Design the front bumper bar of a 325 kg tracked mower that gets driven into trees and posts at walking pace.

- Datum: the machine's middle plane and the floor. The bar's centre line runs 403 mm up, 135 mm ahead of the frame's front cross tube.
- Two 40 mm square stays reach forward from that tube, 120 mm either side of the middle.
- The tracks lie from 470 to 650 mm off the middle. Their fronts are 47 mm behind the bar's centre line, and their tops 344 mm above the floor.
- Load: both tracks pushing at peak, 3.8 kN. The bar must stand that between the stays; a corner may bend.
- It should guide the machine off an obstacle that it meets at a corner. Wet, outdoors; 300 a year.

A round tube has no edge to catch on bark, and the stays can be coped to it. I take 42 x 2.5 mm S235. Between the stays' inner faces, 200 mm apart, 3.8 kN in the middle gives 190 N m, or about 66 MPa. At a corner, 435 mm outside a stay, the same push gives about 570 MPa. The tube bends there, as the brief allows.

Both ends turn back by 45 degrees, so that a post slides outward. To get clear, it must also pass the tracks. With the corners 450 mm off the middle, the tracks' fronts would stand ahead of the bar from 527 mm outward, and the post would run into the outer 123 mm of a track. So I put the corners at 575 mm, with wings of 100 mm. The bar leads the tracks out to 652 mm, past their outer edges at 650 mm, and is 661 mm off the middle at its widest. The two bends share a 100 mm radius and one tool. The tips reach 646 mm off the middle on the centre line. They are over the tracks, and the tube's underside clears the tread by 38 mm. The ends are cut square, ready to be closed against water.

The model, in build123d:

```python
"""Bumper. The origin is on the bar's centre line, 403 mm above the floor, in the machine's middle plane; x runs rearward and z up."""

import math
from build123d import *

BUMPER_D = 42
BUMPER_WALL = 2.5
BUMPER_Y = 575  # so far out, the bar leads the tracks past their outer edges
BUMPER_R = 100
BUMPER_ANGLE = 45
BUMPER_WING = 100
CUT = Mode.SUBTRACT


def polar(r, degrees, about=(0, 0)):
    return about[0] + r * math.cos(math.radians(degrees)), about[1] + r * math.sin(math.radians(degrees))


BUMPER_END = polar(BUMPER_WING, 90 - BUMPER_ANGLE, (0, BUMPER_Y))

x, y = BUMPER_END
with BuildPart() as p:
    with BuildLine() as path:
        FilletPolyline((x, -y), (0, -BUMPER_Y), (0, BUMPER_Y), (x, y), radius=BUMPER_R)
    with BuildSketch(Plane(path.line @ 0, z_dir=path.line % 0)):
        Circle(BUMPER_D / 2)
        Circle(BUMPER_D / 2 - BUMPER_WALL, mode=CUT)
    sweep()

result = p.part
```
